An oil bladder stands on the wet side of a bulkhead in the flooded nose of an underwater vehicle, and needs a guard against leads and loose weights. It is 218 mm long, grows to about 0.9 litre with its rubber, and has a filling plug of 16 mm at its tip. The bulkhead has four M4 threads at 52 mm radius, at the sides, top and bottom. Sockets 15 mm across flats stand at 50 mm radius, 21 degrees from the side threads. Steel plates lie below from 41 mm radius outward, starting 10 mm off the bulkhead. Two foam blocks, 135 x 56 x 25 mm, are to be bonded on at 45 degrees either side of the top, 40 mm from the axis, each lifting 1.4 N. Sea water must flow freely. Build rate: 20 a year.

The guard carries almost nothing, but must let the bladder swell and the water follow it. Sintered PA12 gives a thin slotted cup in one piece that the sea does not attack.

It is 78 mm outside, which clears the plates by 2 mm, with a 2.5 mm wall. Its room is π/4 x 73² x 226 mm = 0.95 litre, enough for the full bladder. The end is 6 mm thick with a 48 mm opening, so the filling plug can be reached.

Twelve slots of 86 x 15 mm, in two rows, let water in and out. None are cut at the two upper diagonals, where flat pads of 90 x 20 mm take the foam's adhesive.

Four feet reach the M4 threads. They are 4 mm thick, so with a 4 mm screw head they stay under the plates. At 10 mm wide they leave about 4 mm to the sockets' corners.

The model, in CadQuery:

```python
"""Bladder cage. X runs along its axis and Z is up. The bulkhead's wet face lies at X = 26, and the cage stands out from it towards -X."""

import math
import cadquery as cq

SPIGOT_LENGTH = 44
BOW_PLATE = 18
CAGE_D = 78
CAGE_LENGTH = 232
CAGE_FOOT_R = 52
CAGE_FEET = (0, 90, 180, 270)
FLOAT_SEAT = 40
FLOAT_ANGLES = (45, 135)
FORE = (1, 0, 0)


def ray(angle):
    return cq.Vector(0, -math.cos(math.radians(angle)), math.sin(math.radians(angle)))


def round_hull(x, angle, r):
    return cq.Vector(x, 0, 0) + ray(angle) * r


def radial(x, angle, r):
    """A workplane that faces out of the hull, with its x along the axis."""
    return cq.Workplane(cq.Plane(round_hull(x, angle, r), FORE, ray(angle)))


def rod(d, start, end):
    """A cylinder along X."""
    return cq.Workplane("YZ", origin=(start, 0, 0)).circle(d / 2).extrude(end - start)


BOW_FLOOR = SPIGOT_LENGTH - BOW_PLATE

tip = BOW_FLOOR - CAGE_LENGTH
feet = (
    cq.Workplane("YZ", origin=(BOW_FLOOR, 0, 0))
    .polarArray(CAGE_FOOT_R - 8, 0, 360, len(CAGE_FEET))
    .slot2D(16 + 10, 10)
    .extrude(-4)
)
screw_holes = (
    cq.Workplane("YZ", origin=(BOW_FLOOR, 0, 0))
    .polarArray(CAGE_FOOT_R, 0, 360, len(CAGE_FEET))
    .circle(4.5 / 2)
    .extrude(-5)
)

cage = (
    rod(CAGE_D, tip, BOW_FLOOR)
    .faces("<X")
    .edges()
    .fillet(8)
    .union(feet)
    .cut(rod(CAGE_D - 5, tip + 6, BOW_FLOOR))
    .cut(rod(CAGE_D - 30, tip, tip + 6))
    .cut(screw_holes)
)

for angle in range(0, 360, 45):
    if angle not in FLOAT_ANGLES:
        for x in (66, 164):
            cage = cage.cut(radial(BOW_FLOOR - x, angle, 30).slot2D(86, 15).extrude(20))

for angle in FLOAT_ANGLES:
    cage = cage.union(
        radial(BOW_FLOOR - 175, angle, FLOAT_SEAT)
        .rect(90, 20)
        .extrude(-(FLOAT_SEAT - CAGE_D / 2 + 2.4))
    )

result = cage
```
